After it has closed a circuit breaker, the spring mechanism still has energy left in two steel levers. We need the cushion that stops them. 3,000 a year.

In a normal closing it takes 7 J. If the breaker is commanded while it is held open, all 18 J of the spring arrive. The levers may travel at most 3.8 mm after first touch, because other links then strike metal.

Behind the cushion stands a steel bar 25 high, between frame plates 72 apart. The bar's distance from the levers can be set to suit you. A steel plate in front of the cushion spreads the blow evenly, so design for uniform pressure.

Grease from the pivots will reach it, the enclosure gets warm, and the breaker may rest for months between operations. The cushion must then still have its height and stiffness.

To stop 18 J within 3.8 mm, an even spring needs at least 2 x 18 / 3.8² = 2.5 kN/mm. I aim at 3. Then 7 J take 2.2 mm and 18 J take 3.5, which leaves 0.3 before the links strike. That is little, and FKM softens as it warms. So the stiffness must be tested on each batch of rubber, at the highest temperature in the enclosure: below 2.5 kN/mm the links strike.

A plain pad of 60 x 20 x 10 at 90 Shore A should give this. It fits between the frame plates with 6 to spare at each end, and lies fully on the 25 mm bar. At worst it carries 10.5 kN, or 9 MPa, and is squeezed by 35 %. A thinner pad would be strained more for the same travel.

FKM resists grease and warmth and takes little set while it waits. The pad is cut from 10 mm sheet by water jet, which costs little and suits a flat shape. A steel-rule die would leave hollow edges in rubber so thick and hard. It is bonded to its neighbours, so it needs no holes that could tear.

CAD program (build123d, mm):

```python
"""Closing buffer. 90 Shore A, 3 kN/mm. It stops the mechanism's two levers: 7 J in 2.2, or the spring's whole 18 J in 3.5.
Other links would strike metal at 3.8."""

from math import atan2, cos, degrees, dist, radians, sin, tan
from build123d import *

BUFFER_T = 10
CLOSING_BUFFER = (60, 20)


def polar(radius, angle, about=(0, 0)):
    return about[0] + radius * cos(radians(angle)), about[1] + radius * sin(radians(angle))


def bearing(p, q):
    return degrees(atan2(q[1] - p[1], q[0] - p[0])) % 360


def rect(u0, u1, v0, v1, r=0):
    """With one radius, or four: anticlockwise from the lower left."""
    return outline([(*p, radius) for p, radius in zip([(u0, v0), (u1, v0), (u1, v1), (u0, v1)], r if isinstance(r, tuple) else [r] * 4)])


def rects(places, wide, high, r=0):
    return [rect(u - wide / 2, u + wide / 2, v - high / 2, v + high / 2, r) for u, v in places]


def contour(points):
    """A closed sketch of lines; a point in a list of its own is the middle of an arc."""
    edges, here, middle = [], points[0], None
    for p in [*points[1:], points[0]]:
        if isinstance(p, list):
            middle = p[0]
        elif dist(here, p) > 1e-6:
            edges.append(Edge.make_three_point_arc(here, middle, p) if middle else Edge.make_line(here, p))
            here, middle = p, None
    return Face(Wire(edges))


def outline(corners):
    """A polygon; a third number rounds that corner."""
    points = []
    for before, corner, after in zip([corners[-1], *corners], corners, [*corners[1:], corners[0]]):
        p, r = tuple(corner[:2]), corner[2] if len(corner) > 2 else 0
        if not r:
            points.append(p)
            continue
        a, b = bearing(p, before), bearing(p, after)
        half = ((b - a + 180) % 360 - 180) / 2
        run, rise = r / tan(radians(abs(half))), r / sin(radians(abs(half))) - r
        points += [polar(run, a, p), [polar(rise, a + half, p)], polar(run, b, p)]
    return contour(points)


def pad(sketch, axis, start, end, draft=0, mode=Mode.ADD):
    """Extrudes sketches along x (drawn in y, z), y (x, z) or z (x, y) from start to end; draft narrows them on the way."""
    plane = {"x": Plane.YZ.offset(start), "y": Plane.XZ.offset(-start), "z": Plane.XY.offset(start)}[axis]
    backward = (end > start) == (axis == "y")
    solids = []
    for face in [f for s in (sketch if isinstance(sketch, list) else [sketch]) for f in s.faces()]:
        face = face if face.normal_at().Z > 0 else -face
        rise = Vector(0, 0, abs(end - start))
        solid = Solid.extrude_taper(face, rise, draft) if draft else Solid.extrude(face, -rise if backward else rise)
        solids.append(plane.location * (solid if (solid.center().Z < 0) == backward else solid.mirror(Plane.XY)))
    add(solids, mode=mode)


size = CLOSING_BUFFER
t = BUFFER_T

with BuildPart() as piece:
    pad(rects([(0, 0)], *size, 1), "z", 0, t)

result = piece.part
```
